Behind the main brush of a robot vacuum we need a flexible wiper across the suction opening. Dirt is thrown against it, and it keeps air from rushing in from behind.

y is forward of the brush axis, heights are above the floor.
- Seat in the guard's underside: height 10.4, x −79.3 to 77.3, y −30.2 to −19.6, where the suction opening begins.
- Four round posts, 3.8 mm across, at x −68, −23.5, 21.5 and 66, y = −27.
- A steel strip, 0.5 mm thick, screws up against the posts and leaves a 0.85 mm gap under the seat, from y = −30 to −21.
- Two finger tabs need the seat's rear edge free, back from y = −24.3, for 11 mm to each side of x = −46 and x = 44.

In use the guard can sink by 2.8 mm at this place. The wiper must fold over grit and thresholds in both directions for three years without taking a set. 50,000 a year.

I choose silicone because it springs back after long bending. At this number it is pressed in a simple two-part mould.

The section is an L. The flat flange is 1 mm thick, and at the screws the strip squeezes it into the 0.85 mm gap, by 15 percent. Midway between them almost nothing is left of that squeeze. With silicone of about 2 MPa it would take 0.3 MPa, or 2.7 N per mm of a strip 9 mm wide, and over the 45 mm between screws that would bow the thin steel by 1.5 mm, ten times the 0.15 mm of squeeze. So there the strip only shuts the flange in. The posts keep it from sliding out, and a blade this soft folds before it pulls hard. Four 4 mm holes drop over the posts, which locate it, and two notches leave the finger tabs free.

The blade hangs from the flange's front edge, ahead of the strip, so it can fold both ways. It is 1.2 mm thick at the root and about 1 mm at the tip, with 6.4 mm of free height.

The tip ends 3 mm above the floor. When the guard sinks by 2.8 mm, 0.2 mm is left: nearly closed against air, without a blade that drags all the time. It is 156 mm long and fills the seat but for 0.3 mm at each end.

CAD program (build123d, mm):

```python
"""Guard lip."""

from build123d import *

DRAFT = 0.6
LIP_X, LIP_FOOT, LIP_SCREWS, LIP_SCREW_Y = (-79, 77), 3, (-68, -23.5, 21.5, 66), -27
TAB_X = (-46, 44)


def rect(x0, x1, y0, y1, r=0):
    with BuildSketch() as sketch:
        with Locations(((x0 + x1) / 2, (y0 + y1) / 2)):
            RectangleRounded(abs(x1 - x0), abs(y1 - y0), r) if r else Rectangle(abs(x1 - x0), abs(y1 - y0))
    return sketch.sketch


def disc(d, *centres):
    with BuildSketch() as sketch:
        with Locations(*(centres or [(0, 0)])):
            Circle(d / 2)
    return sketch.sketch


def joined(*sketches):
    with BuildSketch() as sketch:
        for one in sketches:
            add(one)
    return sketch.sketch


def drafted(sketch, base, tip, draft=DRAFT, plane=Plane.XY):
    """The sketch extruded from base to tip, narrowing by the draft."""
    way = plane.z_dir * (1 if tip > base else -1)
    neutral, solids = Plane(plane.origin + plane.z_dir * base, z_dir=way), []
    for face in sketch.faces():
        solid = Solid.extrude(plane.offset(base) * face, way * abs(tip - base))
        solids.append(solid.draft([f for f in solid.faces() if abs(f.normal_at().dot(way)) < 0.5], neutral, draft) if draft else solid)
    return Part(solids)


def pad(sketch, base, tip, draft=DRAFT, plane=Plane.XY):
    add(drafted(sketch, base, tip, draft, plane))


TAB_HALF = 10.5
LIP_Y = (-30, -18.6)
LIP_SEAT = 10.4


def lip_flange(front, hole):
    notches = joined(*(rect(x - TAB_HALF - 0.7, x + TAB_HALF + 0.7, -35, -24.3, 0.5) for x in TAB_X))
    return rect(*LIP_X, LIP_Y[0], front) - notches - disc(hole, *((x, LIP_SCREW_Y) for x in LIP_SCREWS))


with BuildPart() as lip:
    pad(lip_flange(LIP_Y[1], 4), LIP_SEAT, LIP_SEAT - 1, 0)
    pad(rect(*LIP_X, LIP_Y[1] - 1.2, LIP_Y[1]), LIP_SEAT - 1, LIP_FOOT, 1)

result = lip.part
```
